A broadcast camera sits on a sliding plate beside a tilting side plate. This piece carries the first from the second, and 12 are needed a year.

Distances run from the side plate's face, heights from the camera plate's underside:
- Side plate: three upright slots for M5 screws, 20 mm apart, the middle one on the tilt axis's line. With the shelf at mid-travel the screws are 3 mm below the underside.
- Camera plate: a 60° dovetail, 70 mm wide at the bottom, from 55 to 125 mm out. It slides fore and aft.
- A loose jaw grips the dovetail's far side. It meets this piece 124 mm out and has two M5 screws 36 mm apart, 6 mm below the underside.
- Underneath: a microphone mount with two M3 screws 28 mm apart fore and aft, 82 mm out, their middle 10 mm forward of the tilt axis's line; and an M5 x 10 eye for the camera's safety wire.
- Load: 150 N at 90 mm.

This is a short cantilever that also forms half of a dovetail clamp. It is milled from 6061 and tapped from both ends: three M5 for the side plate, two for the jaw.

The shelf is 124 mm long and 60 mm wide. Under the camera plate it is 12 mm thick. Where the dovetail begins, bending is 150 x 35 = 5.3 N m over 1,440 mm³, or 4 MPa. Nearer the side plate it rises to 19 mm, which gives the fixed 60° flank and leaves metal round the screws.

The load tips the shelf about its lower edge, 9 mm below the three screws: 150 x 90 / 9 / 3 = 500 N each, well within an M5's preload.

M3 and M5 threads underneath take the microphone mount and the safety eye. The eye's thread passes within 0.1 mm of the end of one screw's tap drill. That sliver may break through; it costs no useful thread, but has to be deburred.

The part in FreeCAD (millimetres):

```python
"""Cradle shelf, at mid-travel, from where the tilt and roll axes meet.

x runs out from the side plate, whose face is at x = -62; y runs forward; z runs up, with the camera plate's underside at z = -78.
"""

import FreeCAD as App
import Part
from FreeCAD import Vector
from math import radians, tan

PITCH = {2.5: 0.45, 3: 0.5, 4: 0.7, 5: 0.8, 6: 1, 8: 1.25, 12: 1.5, 24: 1}
FLANGE_Z = -6
TILT_FACE = -78
CRADLE_X, CRADLE_T, CRADLE_W, SHELF_TOP, SHELF_T = TILT_FACE - FLANGE_Z, 10, 60, -72, 18
DOVETAIL_W = 70
DOVETAIL_H = 6
DOVETAIL_ANGLE = 60
CAMERA_X = 28
MIC_POST = (20, 10)
X = Vector(1, 0, 0)
Z = Vector(0, 0, 1)


def at(point, axis=Z):
    """A place at point whose z lies along axis: out of the metal, for holes and screws."""
    return App.Placement(Vector(*point), App.Rotation(Z, axis))


def pos(x, y, z):
    return App.Placement(Vector(x, y, z), App.Rotation())


def drill(shape, places, d, depth):
    for place in places:
        hole = Part.makeCylinder(d / 2, depth, Vector(0, 0, -depth))
        shape = shape.cut(hole.transformed(place.toMatrix()))
    return shape


def tap(shape, places, d, depth):
    """A blind thread, with the tap drill running on under it."""
    shape = drill(shape, places, d, depth)
    return drill(shape, places, d - PITCH[d], depth + 3 * PITCH[d])


SHELF_BOTTOM, PLATE_BOTTOM = SHELF_TOP - SHELF_T, SHELF_TOP - DOVETAIL_H
JAW_X = CAMERA_X + DOVETAIL_W / 2
DOVETAIL_RUN = DOVETAIL_H / tan(radians(DOVETAIL_ANGLE))
SHELF_SCREWS = [at((CRADLE_X + 5, y, SHELF_TOP - SHELF_T / 2), -X) for y in (-20, 0, 20)]
JAW_SCREWS = [at((JAW_X + 8, y, SHELF_BOTTOM + 6), X) for y in (-18, 18)]
SHELF_EYE = at((-44, -20, SHELF_BOTTOM), -Z)
MIC_SCREWS = [at((MIC_POST[0], MIC_POST[1] + y, SHELF_BOTTOM), -Z) for y in (-14, 14)]

x0, flank, x1 = CRADLE_X + CRADLE_T, CAMERA_X - DOVETAIL_W / 2, JAW_X - 1
corners = [
    (x0, SHELF_BOTTOM),
    (x1, SHELF_BOTTOM),
    (x1, PLATE_BOTTOM),
    (flank, PLATE_BOTTOM),
    (flank + DOVETAIL_RUN, SHELF_TOP),
    (flank + DOVETAIL_RUN, SHELF_TOP + 1),
    (x0, SHELF_TOP + 1),
]
profile = Part.makePolygon([Vector(x, -CRADLE_W / 2, z) for x, z in corners + corners[:1]])
shelf = Part.Face(profile).extrude(Vector(0, CRADLE_W, 0))
shelf = tap(shelf, [s * pos(0, 0, -5) for s in SHELF_SCREWS], 5, 13)
shelf = tap(shelf, [s * pos(0, 0, -9) for s in JAW_SCREWS], 5, 13)
shelf = tap(shelf, MIC_SCREWS, 3, 7)
shelf = tap(shelf, [SHELF_EYE], 5, 12)

result = shelf
Part.show(result)
```
